A small servo in a model car needs its underside closed against dust and splashes, with the circuit board pressed upward. Taking the middle of the underside as datum, the case above is 40.5 x 20 mm with 2.2 mm corners; its rim is at z 7.5, and its locating lip, 38.8 x 18.3 mm, reaches down to z 6.2 with a 0.6 mm sealing ring round it. Four 1.4 x 12 mm screws with heads 2.7 mm across and 1.16 mm high enter from below at x ±17.6, y ±7.5, and must not stand proud; the board, 30 x 15.6 mm, has its underside at z 3 and is pushed up by a foam pad 25 x 8 mm and 2.5 mm thick when free. We need 50,000 a year.

The cover is a shallow tray moulded in PA6-GF30, parted at its rim, 7.2 mm high. That leaves a 0.3 mm seam, with the ring at its inner edge. A rebate takes the lip with 0.05 mm of play a side, and a chamfer at its mouth leads the lip in and presses the ring into the corner.

The floor is 1.3 mm thick. From there to the board is 1.7 mm, so the 2.5 mm pad is squeezed by 0.8 mm and keeps pushing.

Screw heads seat at z 2.4 in 2.8 mm recesses. They end 1.2 mm above the datum, just inside the corner reliefs, and bear on solid corner posts that carry the clamping force up to the lip. The four outer corners of the underside are relieved by 1.1 mm, and the floor steps up over them to keep its thickness.

The part in build123d (millimetres):

```python
"""Bottom cover."""

import math
from build123d import *

case_length = 40.5
case_width = 20
corner_radius = 2.2
draft_angle = 0.6
wall = 1.3
tray_top = 7.2
case_bottom = 7.5
lip_inset = 0.85
lip_height = 1.3
lip_play = 0.05
lip_bottom = case_bottom - lip_height
seal_seat = 0.82
seam_gap = case_bottom - tray_top
root_radius = 0.3
screw_x, screw_y = 17.6, 7.5
head_recess = 2.8
screw_clearance = 1.6
post_radius, pad_radius = 1.7, 2.2
tray_seat = 2.4
slope_screws = [(-screw_x, side * screw_y) for side in (-1, 1)]
end_screws = [(screw_x, side * screw_y) for side in (-1, 1)]
corner_screws = slope_screws + end_screws
relief_x, relief_y, relief_height = 15.5, 5.3, 1.1
tray_inset, tray_pad_top = 1.5, 3.3
ON_FLOOR = (Align.CENTER, Align.CENTER, Align.MIN)


def level(z):
    return Plane.XY.offset(z)


def outline(inset, z):
    """The case's plan, set in by inset, at height z."""
    with BuildSketch(level(z)) as plan:
        RectangleRounded(case_length - 2 * inset, case_width - 2 * inset, corner_radius - inset)
    return plan.sketch


def room(inset, z):
    """The plan of the room inside the walls, with a screw post in each corner."""
    with BuildSketch(level(z)) as plan:
        Rectangle(case_length - 2 * inset, case_width - 2 * inset)
        with GridLocations(2 * (screw_x + post_radius), 2 * (screw_y + post_radius), 2, 2):
            RectangleRounded(4 * post_radius, 4 * post_radius, post_radius, mode=Mode.SUBTRACT)
        fillet([v for v in plan.vertices() if math.isclose(abs(v.X), case_length / 2 - inset) or math.isclose(abs(v.Y), case_width / 2 - inset)], 2 * root_radius)
    return plan.sketch


def drafted(plan, z_to, angle=draft_angle):
    """A plan drawn out to height z_to, narrowing by the mould's draft."""
    z = plan.faces()[0].center().Z
    prisms = [Solid.extrude(face, (0, 0, z_to - z)) for face in plan.faces()]
    return [prism.draft(prism.faces().filter_by(Axis.Z, reverse=True), Plane((0, 0, z), z_dir=(0, 0, z_to - z)), angle) for prism in prisms]


def at_height(edges, z):
    return edges.filter_by(lambda e: math.isclose(e.bounding_box().min.Z, z, abs_tol=0.01) and math.isclose(e.bounding_box().max.Z, z, abs_tol=0.01))


def rebate(z_rim, z_floor):
    """A cover's rebate for the lip; its chamfer leads the lip in and presses the seal into the corner."""
    size = seal_seat - seam_gap - lip_play
    with BuildPart() as cutter:
        extrude(outline(lip_inset - lip_play, z_rim), z_floor - z_rim)
        loft([outline(lip_inset - lip_play - size, z_rim), outline(lip_inset - lip_play, z_rim + math.copysign(size, z_floor - z_rim))], ruled=True)
    return cutter.part


def bore(d, z_from, z_to, mouth=0, taper=0):
    """A round body or hole along Z. As a hole it may have a lead-in of mouth at z_from, and narrow from there by taper degrees."""
    way, end = math.copysign(1, z_to - z_from), d / 2 - abs(z_to - z_from) * math.tan(math.radians(taper))
    with BuildPart() as cutter:
        with BuildSketch(Plane.XZ):
            entry = [(d / 2 + mouth, z_from), (d / 2, z_from + way * mouth)] if mouth else [(d / 2, z_from)]
            Polygon((0, z_from), *entry, (end, z_to), (0, z_to), align=None)
        revolve(axis=Axis.Z)
    return cutter.part


with BuildPart() as tray:
    add(drafted(outline(0, tray_top), 0))
    fillet(tray.edges().group_by(Axis.Z)[0], 0.25)
    with BuildSketch():
        with GridLocations(2 * relief_x + 10, 2 * relief_y + 10, 2, 2):
            RectangleRounded(10, 10, 1.5)
    extrude(amount=relief_height, mode=Mode.SUBTRACT)

    # Board room, with a pad over each corner relief and a boss round each screw head
    with BuildPart(mode=Mode.SUBTRACT) as board_room:
        add(drafted(room(tray_inset, lip_bottom), wall))
        with BuildSketch():
            with GridLocations(2 * (relief_x - wall) + 10, 2 * (relief_y - wall) + 10, 2, 2):
                RectangleRounded(10, 10, 1.5 + wall)
        extrude(amount=relief_height + wall, mode=Mode.SUBTRACT)
        with Locations(corner_screws):
            Cylinder(pad_radius, tray_pad_top, align=ON_FLOOR, mode=Mode.SUBTRACT)
        fillet(at_height(board_room.edges(), wall), root_radius)
    add(rebate(tray_top, lip_bottom), mode=Mode.SUBTRACT)
    with Locations(corner_screws):
        add(bore(head_recess, 0, tray_seat), mode=Mode.SUBTRACT)
        add(bore(screw_clearance, tray_seat, lip_bottom, taper=-draft_angle), mode=Mode.SUBTRACT)

result = tray.part
```
